Please design the shaft of a tether spool. Electrical cores must run from the spool's middle, inside the shaft, to a slip ring at one end.

Positions are along the shaft from the spool's middle, plus toward the slip ring. Two hubs with 12.1 mm bores are centred at ±103; a 3 mm cross pin drives the shaft at −105. A gear is centred at +115. Plain bushes for a 12 mm shaft are centred at −118 and +126. The cheeks that hold them have outer faces at −124.3 and +132.3. Outside each come 0.3 mm of play, a 2.5 mm washer and a 1.2 mm clip for a 10 mm groove.

The slip ring's coupling has a 7.5 mm nose and a 2.5 mm wide lug, 6 mm long; it meets the shaft at +214.

The tether loads each hub with 130 N, the gear adds 490 N. About 20 rpm, splashed. Two a year.

The cores decide the section: it must be a tube. I use 12 mm aluminium tube with a 2 mm wall, which leaves an 8 mm bore for the cores and for the coupling's 7.5 mm nose.

The loads sit close to the bushes. At the gear end the moment is at most 490 × 11 + 130 × 23 mm, or 8.4 N m. On 136 mm³ that is 62 MPa. In the middle, the opening for the cores leaves about 60 mm³ for some 5 N m, or 85 MPa. Both are well below 240.

The tube is faced to 345.5 mm. Two grooves with a 10 mm root, 1.3 mm wide, lie at −127.8 and +135.8, outside the washers, so the clips hold the spool endways between the cheeks. They are beyond the bushes, where nothing bends the shaft.

A reamed cross hole at −105 grips the pin. A 7 mm port through one wall in the middle lets the cores in. At the far end a 3 mm slot, 7.5 mm long, takes the lug with play, so the coupling slides in and turns with the shaft.

The part in build123d (millimetres):

```python
"""Axle. Hollow, so that the tether's cores reach the slip ring.

It lies along z, with the spool's middle at z = 38 and the slip ring toward plus.
"""

from build123d import *

ADD, CUT = Mode.ADD, Mode.SUBTRACT
BASE = (Align.CENTER, Align.CENTER, Align.MIN)
ALONG_X = Plane.YZ
LEAD = 0.5  # lead-in chamfer
WELL_Y = 38  # the middle of the spool
SPOOL_GAP = 190
SPOOL_NEAR, SPOOL_FAR = WELL_Y - SPOOL_GAP / 2, WELL_Y + SPOOL_GAP / 2
SPOOL_HUB_H = 16
SPOOL_PIN_Z = 10
SPOOL_PIN_D = 3
SPOOL_PIN_HOLE = SPOOL_PIN_D - 0.03
WHEEL_T = 8
WHEEL_Y = SPOOL_FAR + SPOOL_HUB_H
AXLE_D = 12
AXLE_WALL = 2
AXLE_PORT_D = 7
BUSH_FLANGE_T = 9
END_FLOAT = 0.3
CHEEK_Y = (SPOOL_NEAR - SPOOL_HUB_H - END_FLOAT - BUSH_FLANGE_T, WHEEL_Y + WHEEL_T + END_FLOAT + BUSH_FLANGE_T)  # inner faces
CHEEK_T = 4
HOUSING_L = 129
SLIP_L = 32
SLIP_STUB = 9
DOG_GAP = 6
KEYWAY_W = 3
KEYWAY_L = 6
AXLE_WASHER, AXLE_CLIP, AXLE_SLOT = (13, 24, 2.5), (10, 20, 1.2), 1.3  # DIN 6799 10
AXLE_CLIP_Z = CHEEK_T + END_FLOAT + AXLE_WASHER[2] + AXLE_SLOT / 2
AXLE_GROOVES = (CHEEK_Y[0] - AXLE_CLIP_Z, CHEEK_Y[1] + AXLE_CLIP_Z)
SLIP_Y = CHEEK_Y[1] + CHEEK_T + HOUSING_L
AXLE_Y = (AXLE_GROOVES[0] - 3.5, SLIP_Y - SLIP_L - SLIP_STUB - DOG_GAP)
AXLE_PROFILE = [(AXLE_D / 2 - AXLE_WALL, AXLE_Y[0]), (AXLE_D / 2, AXLE_Y[0], -LEAD), (AXLE_D / 2, AXLE_Y[1], -LEAD), (AXLE_D / 2 - AXLE_WALL, AXLE_Y[1])]
AXLE_PORT_Y = WELL_Y


def outline(points, plane=Plane.XY):
    """A sketch through points (x, y); a third number rounds that corner, or chamfers it if negative."""
    with BuildSketch(plane) as sketch:
        Polygon(*[p[:2] for p in points], align=None)
        for x, y, size in [p for p in points if len(p) > 2]:
            corner = sketch.vertices().sort_by_distance((x, y, 0))[0]
            fillet(corner, size) if size > 0 else chamfer(corner, -size)
    return sketch.sketch


def turn(profile, mode=ADD):
    revolve(outline(profile, Plane.XZ), Axis.Z, mode=mode)


def rod(d, start, end, at=((0, 0),), plane=Plane.XY, mode=ADD):
    with Locations(*[plane.location * Pos(x, y, min(start, end)) for x, y in at]):
        Cylinder(d / 2, abs(end - start), align=BASE, mode=mode)


def holes(d, start, end, at=((0, 0),), plane=Plane.XY):
    rod(d, start, end, at, plane, CUT)


def groove(root, width, z, outside):
    turn([(root / 2, z - width / 2), (outside, z - width / 2), (outside, z + width / 2), (root / 2, z + width / 2)], CUT)


AXLE_PIN_Y = SPOOL_NEAR - SPOOL_PIN_Z

with BuildPart() as axle:
    turn(AXLE_PROFILE)
    holes(SPOOL_PIN_HOLE, -AXLE_D, AXLE_D, [(0, AXLE_PIN_Y)], ALONG_X)
    holes(AXLE_PORT_D, 0, AXLE_D, [(0, AXLE_PORT_Y)], ALONG_X)
    for y in AXLE_GROOVES:
        groove(AXLE_CLIP[0], AXLE_SLOT, y, AXLE_D)
    with BuildSketch(ALONG_X), Locations((0, AXLE_Y[1])):
        SlotCenterToCenter(2 * KEYWAY_L, KEYWAY_W, rotation=90)
    extrude(amount=AXLE_D, mode=CUT)

result = axle.part
```
